- Joins two drive wheels and a bevel gear, so that all three turn together in a robot's swivelling carrier.
- Datum: the axle's line and the carrier's middle; distances along the line.
- Bearings: plastic bores of 3.2 mm, from 9.4 to 11.2 on each side, in halves that close round the axle.
- Bevel gear: bore 2.95 mm, from +3.2 to +9.2, pushed on from the + side. Its place sets the mesh.
- Wheels: blind bores of 2.45 mm, 6.8 deep, opening at ±11.7. Tyre centres at ±15.9.
- The mating gear's hub, 6 mm across, turns 3 mm above the line, over the middle.
- Loads: 23 N on each wheel when the robot is pressed down; torque 87 N mm peak, perhaps all on one wheel.
- 118 rpm; 200,000 a year.

Everything on this axle is pressed to a stop, so no gauge is needed at assembly. The gear stops on a collar, 4.5 mm across, from 1.5 to 3.2. The collar passes 0.75 mm under the mating gear's hub. The wheels stop when the axle's ends bottom in their bores, 37 mm apart.

The middle is 3 mm in diameter, to run in the bearings. The ends step down to 2.5 mm, so the gear slides over one of them before it meets its own press fit.

The weakest section is at that step. The wheel's load acts 4.2 mm outside the hub's mouth: 23 x 4.2/(π x 2.5³/32) = 63 MPa. Torque on one wheel adds 16 x 87/(π x 2.5³) = 28 MPa of shear. Plain heading steel stands both.

Cold heading from 3 mm wire suits the volume: the ends are extruded, then the collar is upset. Knurls under gear and wheels carry the torque.

The model, in FreeCAD:

```python
"""Axle, drawn upright: z runs along its line from the carrier's middle, with the gear's side up."""

import FreeCAD as App
import Part
from FreeCAD import Vector

LEAD = 0.3
SHAFT_D = 3
WHEEL_X = 11.7
AXLE_FRONT = 3.2
AXLE_COLLAR_D = 4.5
AXLE_COLLAR_L = 1.7
STUB_D = 2.5
STUB_L = 6.8


def turned(points):
    """Revolves a section (radius, height) about the upright axis."""
    corners = [Vector(r, 0, z) for r, z in points]
    face = Part.Face(Part.makePolygon(corners + corners[:1]))
    return face.revolve(Vector(0, 0, 0), Vector(0, 0, 1), 360)


def shaft_section(d, z0, z1):
    return [(0, z0), (d / 2 - LEAD, z0), (d / 2, z0 + LEAD), (d / 2, z1 - LEAD), (d / 2 - LEAD, z1), (0, z1)]


def stepped(section, d, z0, z1):
    """A shaft's section with a collar of diameter d; its roots lie within the lead-ins of the hubs that stop on it."""
    r, k = max(p[0] for p in section), sum(p[1] < z0 for p in section)
    return [*section[:k], (r, z0 - 0.2), (r + 0.2, z0), (d / 2, z0), (d / 2, z1), (r + 0.2, z1), (r, z1 + 0.2), *section[k:]]


AXLE_END = [(SHAFT_D / 2, WHEEL_X - 0.3), (STUB_D / 2, WHEEL_X + 0.15), *shaft_section(STUB_D, 0, WHEEL_X + STUB_L)[3:]]
AXLE_BLANK = [*[(r, -z) for r, z in AXLE_END[::-1]], *AXLE_END]
AXLE = stepped(AXLE_BLANK, AXLE_COLLAR_D, AXLE_FRONT - AXLE_COLLAR_L, AXLE_FRONT)

result = turned(AXLE)
Part.show(result)
```
